Design the floor on which the charge of a chamber hardening furnace lies. Hot air rises through it into the charge.

- It lies inside an air box 610 wide and 765 long. An upstand 1.5 thick runs along the outside of each long edge and must fit in that width too.
- Seven level bearers cross the box. Their flanges are 25 wide; the first begins 44 behind the box's front edge, and the others follow at a pitch of 112.
- Load: 150 kg, spread over 500 x 650.
- Temperature: up to 850 °C in air, with repeated heating and cooling.
- The air leaves the box through a grille with 45,800 mm² open. The floor must not be the narrower passage, and must spread the air over its whole area.
- One person lifts it out through the front to reach what lies below.
- Quantity: 60 a year.

The floor must carry 150 kg at 850 °C, yet be open enough for the air. I cut it by laser from 3 mm stainless 310, which withstands this heat in air; the holes need no punching tool.

There are 846 holes of 10, in staggered rows at a pitch of 24. They open 846 x 78.5 = 66,400 mm². The bearers cover about 25 of every 112 mm, which leaves some 51,000, still over the grille's 45,800.

Between holes, 14 of every 24 mm remain. The load is 150 x 9.81/(500 x 650) = 0.0045 N/mm², and the moment over a 112 span is 0.0045 x 112²/10 = 5.6 N mm per mm. The stress is 5.6/(1.5 x 0.58) = 6.4 MPa, low enough for slow creep.

The plate is 604 x 764. With both upstands it is 607 wide, which leaves 1.5 on each side. It can therefore lie loose and grow at its own rate, where a fixed plate would buckle. Its 1.2 litres of steel weigh about 9 kg, so one person can lift it.

The part in CadQuery (millimetres):

```python
"""Floor plate."""

import math
import cadquery as cq

COLLAR_D = 114
COLLAR_PROUD = 8
BRICK_H = 114
FLOOR_ROWS = 6
ROOM_Y0 = COLLAR_D - COLLAR_PROUD
ROOM_Y1 = ROOM_Y0 + FLOOR_ROWS * BRICK_H
BOX_W = 610
BOX_GAP = 5
BOX_Y0, BOX_Y1 = 20, ROOM_Y1 - BOX_GAP
BOX_L = BOX_Y1 - BOX_Y0
HEARTH_T = 3
HEARTH_W, HEARTH_L = BOX_W - 6, BOX_L - 1
HEARTH_HOLE, HEARTH_PITCH, HEARTH_HOLES = 10, 24, (24, 36)
HEARTH_ROW_PITCH = HEARTH_PITCH * math.sin(math.radians(60))

across, rows = HEARTH_HOLES
floor = cq.Workplane("XY").box(HEARTH_W, HEARTH_L, HEARTH_T, centered=(True, True, False))
for short in (0, 1):  # staggered rows
    holes = (
        cq.Workplane("XY", origin=(0, (short - 0.5) * HEARTH_ROW_PITCH, 0))
        .rarray(HEARTH_PITCH, 2 * HEARTH_ROW_PITCH, across - short, rows // 2)
        .circle(HEARTH_HOLE / 2)
        .extrude(HEARTH_T)
    )
    floor = floor.cut(holes)

result = floor
```
